The last gear of a micro servo turns the car's steering horn, 90° each way, with 0.192 N m and 19 N sideways at worst. Heights are from its underside.

- Driven by a glass-filled nylon pinion, 6.6 mm away: 8 teeth, module 0.4, 20°, 4.19 mm across, teeth 0.67 mm thick on the reference circle, up to z = 3.25.
- Horn: 28-tooth spline, 4.1 mm across, from z = 4.45 to 7.65, held by a 2 mm tapping screw.
- Bearing: a nylon sleeve, bore 4.23 and outside 5.4 mm, from z = 1.05 to 4.45. A stop on it reaches radius 3.35, covers 140° opposite neutral and starts at z = 1.15. It must act at 95° each way.
- Sensor shaft from below: 1.2 mm with a 0.25 mm flat, tip at z = 2.55. It must follow without play.
- A 2.3 mm acetal hub, greased like the whole train, carries the gear from below. The room round it has a radius of 5.43 mm.

The ratio here is 3:1. We build 500,000 servos a year, one gear in each.

Wheel, journal and spline are one acetal moulding, since acetal runs well on both nylon mates and a joint between them would add play. Acetal on the acetal hub is a poorer pair, but that face is greased and spur teeth put no thrust on it.

The ratio gives 24 teeth, 10.52 mm across the tips, with a 3.25 mm face. A recess of 3.45 mm radius above a 1 mm web takes in the bearing sleeve and leaves a ring about 0.9 mm thick under the teeth. A 30° lug on the recess's rim meets the stop's ends at 95°.

The journal is 4.15 mm, for 0.08 mm of play. Under the spline's teeth the shaft is 3.66 mm thick with a 1.6 mm screw hole, so full torque shears it with 16 × 192 × 3.66/(π × (3.66⁴ − 1.6⁴)) = 21 MPa.

The keyed bore is 0.04 mm tight on the sensor's shaft and ends 0.3 mm above its tip. Between bore and screw hole 0.8 mm stays solid. Four gates sit in wells 0.35 mm deep, outside the hub's contact face, so their stubs touch nothing.

CAD program (FreeCAD, mm):

```python
"""Output gear. Origin: the wheel's underside. A push on the shaft goes through that face into the hub below.
TOWER_TOP, SHAFT_TOP, POT_SHAFT_TOP and each stage's z are heights above the servo's base."""

import FreeCAD as App
import Part
from FreeCAD import Vector
from math import acos, cos, hypot, pi, radians, sin, sqrt, tan


class Stage:
    def __init__(self, module, pinion, wheel, centres, tooth, pinion_d, wheel_d, z, face):
        self.module = module
        self.pinion = pinion
        self.wheel = wheel
        self.centres = centres
        self.tooth = tooth
        self.pinion_d = pinion_d
        self.wheel_d = wheel_d
        self.z = z
        self.face = face


PIN_CENTRES = 6.6  # output to gear pin
MOTOR_CENTRES = 5  # gear pin to motor
WALL = 1
LEAD_IN = 0.15
TOWER_TOP = 21.6
RIM_H = 0.2
STAGES = [
    Stage(0.2, 8, 42, MOTOR_CENTRES, 0.39, 2.16, 8.6, 13.75, 0.65),  # motor pinion to first gear
    Stage(0.25, 11, 42, PIN_CENTRES, 0.48, 3.48, 10.64, 14.6, 0.85),  # first to second gear
    Stage(0.3, 10, 34, PIN_CENTRES, 0.58, 3.86, 10.54, 15.65, 1.5),  # second to third gear
    Stage(0.4, 8, 24, PIN_CENTRES, 0.67, 4.19, 10.52, 17.35, 3.25),  # third gear to output
]
PRESSURE_ANGLE = radians(20)
BACKLASH, ROOT_CLEARANCE = 0.15, 0.3  # in modules
KEY_PRESS = 0.04  # the output gear on the potentiometer's shaft, which must follow it without play
BORE_LEAD_IN = 0.1
GATES, GATE_D, GATE_PIP, WELL_D, WELL_DEPTH = 4, 0.5, 0.3, 1, 0.35  # pin gates in a ring; each breaks off in a well, whose floor lies 0.5 or more from the next piece
GATE_R = 1.75
SHAFT_TOP = 25
SPLINE_D, SPLINE_TEETH, SPLINE_CHAMFER = 4.1, 28, 0.25  # 28T micro servo horn
SPLINE_DEPTH, SPLINE_LAND = 0.22, 0.05  # straight-sided V teeth
JOURNAL_D = 4.15
HORN_PILOT_D, HORN_PILOT_DEPTH = 1.6, 4  # for the horn's 2 mm tapping screw
RECESS_R, WEB_T, LUG_R, LUG_ARC = 3.45, 1, 2.8, 30
SOCKET_ROOM = 0.3  # between the gear and the tip and shoulder of the potentiometer's shaft
POT_SHAFT_D, POT_FLAT, POT_SHAFT_TOP = 1.2, 0.25, 19.9
ORIGIN, UP = Vector(0, 0, 0), Vector(0, 0, 1)


def polar(r, angle, z=0):
    return Vector(r * cos(angle), r * sin(angle), z)


def sector(inner_r, outer_r, middle, arc, z, height):
    base = Vector(0, 0, z)
    wedge = Part.makeCylinder(outer_r, height, base, UP, arc)
    wedge = wedge.cut(Part.makeCylinder(inner_r, height, base))
    return wedge.rotated(ORIGIN, UP, middle - arc / 2)


def keyed_shaft(d, flat, height, grow=0):
    """The end of a shaft with a flat toward +x."""
    shaft = Part.makeCylinder(d / 2 + grow, height)
    return shaft.cut(Part.makeBox(d, 2 * d, height, Vector(d / 2 - flat + grow, -d, 0)))


def involute(angle):
    return tan(angle) - angle


def base_radius(module, teeth):
    return module * teeth / 2 * cos(PRESSURE_ANGLE)


def toothed_disc(module, teeth, tooth, tip_r, foot_r, root_r, first_gap, height):
    """A disc less its tooth gaps: involute flanks down to foot_r, which run on smoothly into a round root."""
    base_r, end_r = base_radius(module, teeth), tip_r + 0.1 * module

    def half_gap(r):
        return (pi - tooth / module) / teeth - involute(PRESSURE_ANGLE) + involute(acos(base_r / r))

    def flank(side):
        curve = Part.BSplineCurve()
        curve.interpolate([polar(r, side * half_gap(r)) for r in radii])
        return curve.toShape()

    radii = [foot_r + (end_r - foot_r) * (k / 5) ** 1.5 for k in range(6)]
    foot = polar(foot_r, half_gap(foot_r))
    x, y = foot.x, foot.y
    drop = 4 / 3 * (x - root_r)
    narrow = y - drop * tan(half_gap(foot_r) + acos(base_r / foot_r))
    root = Part.BezierCurve()
    root.setPoles([Vector(x, y, 0), Vector(x - drop, narrow, 0), Vector(x - drop, -narrow, 0), Vector(x, -y, 0)])
    outside = Vector(tip_r + module, 0, 0)
    outline = Part.Wire([
        flank(-1),
        Part.LineSegment(polar(end_r, -half_gap(end_r)), outside).toShape(),
        Part.LineSegment(outside, polar(end_r, half_gap(end_r))).toShape(),
        flank(1),
        root.toShape(),
    ])
    gap = Part.Face(outline).extrude(Vector(0, 0, height))
    gaps = [gap.rotated(ORIGIN, UP, first_gap + k * 360 / teeth) for k in range(teeth)]
    return Part.makeCylinder(tip_r, height).cut(gaps)


def root_radius(stage, mate_d):
    return stage.centres - mate_d / 2 - ROOT_CLEARANCE * stage.module


def wheel_disc(stage):
    """Its round root begins where the pinion's tip leaves the flank."""
    teeth, pinion_base = stage.pinion + stage.wheel, base_radius(stage.module, stage.pinion)
    working_angle = acos(base_radius(stage.module, teeth) / stage.centres)
    tooth = stage.module * (pi + teeth * (involute(working_angle) - involute(PRESSURE_ANGLE)) - BACKLASH) - stage.tooth
    foot_r = hypot(base_radius(stage.module, stage.wheel), stage.centres * sin(working_angle) - sqrt((stage.pinion_d / 2) ** 2 - pinion_base ** 2))
    return toothed_disc(stage.module, stage.wheel, tooth, stage.wheel_d / 2, foot_r, root_radius(stage, stage.pinion_d), 180, stage.face)


def lead_in(d, z, way, size=BORE_LEAD_IN):
    """The cone that eases the mouth of a hole at height z; the hole runs up (1) or down (-1) from there."""
    return Part.makeCone(d / 2 + size, d / 2 - size, 2 * size, Vector(0, 0, z), Vector(0, 0, way))


def gate_well():
    """A well in the face z = 0, with the pip that its gate leaves."""
    well = Part.makeCone(WELL_D / 2, WELL_D / 2 - WELL_DEPTH / 4, WELL_DEPTH)
    return well.cut(Part.makeCylinder(GATE_D / 2, GATE_PIP, Vector(0, 0, WELL_DEPTH - GATE_PIP)))


def spline_body(foot, top):
    """A serration with straight flanks and narrow lands, and a lead-in for the horn."""
    tip_r, pitch, land = SPLINE_D / 2, 2 * pi / SPLINE_TEETH, SPLINE_LAND / SPLINE_D
    root_r = tip_r - SPLINE_DEPTH
    tooth = [(tip_r, -land), (tip_r, land), (root_r, pitch / 2 - land), (root_r, pitch / 2 + land)]
    points = [polar(r, k * pitch + angle, foot) for k in range(SPLINE_TEETH) for r, angle in tooth]
    spline = Part.Face(Part.makePolygon(points + points[:1])).extrude(Vector(0, 0, top - foot))

    base, height = Vector(0, 0, top - 2 * SPLINE_CHAMFER), 2 * SPLINE_CHAMFER
    chamfer = Part.makeCylinder(tip_r + SPLINE_CHAMFER, height, base)
    chamfer = chamfer.cut(Part.makeCone(tip_r + SPLINE_CHAMFER, tip_r - SPLINE_CHAMFER, height, base))
    return spline.cut(chamfer)


stage = STAGES[3]
journal, top = TOWER_TOP + RIM_H - stage.z, SHAFT_TOP - stage.z
gear = wheel_disc(stage)

# a recess for the cover's sleeve and stop, with the lug on its rim and the journal in its middle
recess = Part.makeCylinder(RECESS_R, stage.face - WEB_T, Vector(0, 0, WEB_T))
recess = recess.cut(sector(LUG_R, RECESS_R + WALL / 2, 0, LUG_ARC, WEB_T, stage.face - WEB_T))
gear = gear.cut(recess)
gear = gear.fuse(Part.makeCylinder(JOURNAL_D / 2, journal)).removeSplitter()

# spline for the horn, and the pilot hole of the horn's screw
gear = gear.fuse(spline_body(journal, top)).removeSplitter()
gear = gear.cut(Part.makeCylinder(HORN_PILOT_D / 2, HORN_PILOT_DEPTH, Vector(0, 0, top - HORN_PILOT_DEPTH)))
gear = gear.cut(lead_in(HORN_PILOT_D, top, -1, LEAD_IN))

# keyed bore, tight all round on the potentiometer's shaft; gate wells
gear = gear.cut(keyed_shaft(POT_SHAFT_D, POT_FLAT, POT_SHAFT_TOP + SOCKET_ROOM - stage.z, -KEY_PRESS / 2))
gear = gear.cut(lead_in(POT_SHAFT_D - KEY_PRESS, 0, 1))
for k in range(GATES):
    gear = gear.cut(gate_well().translated(polar(GATE_R, k * 2 * pi / GATES)))

result = gear.removeSplitter()
Part.show(result)
```
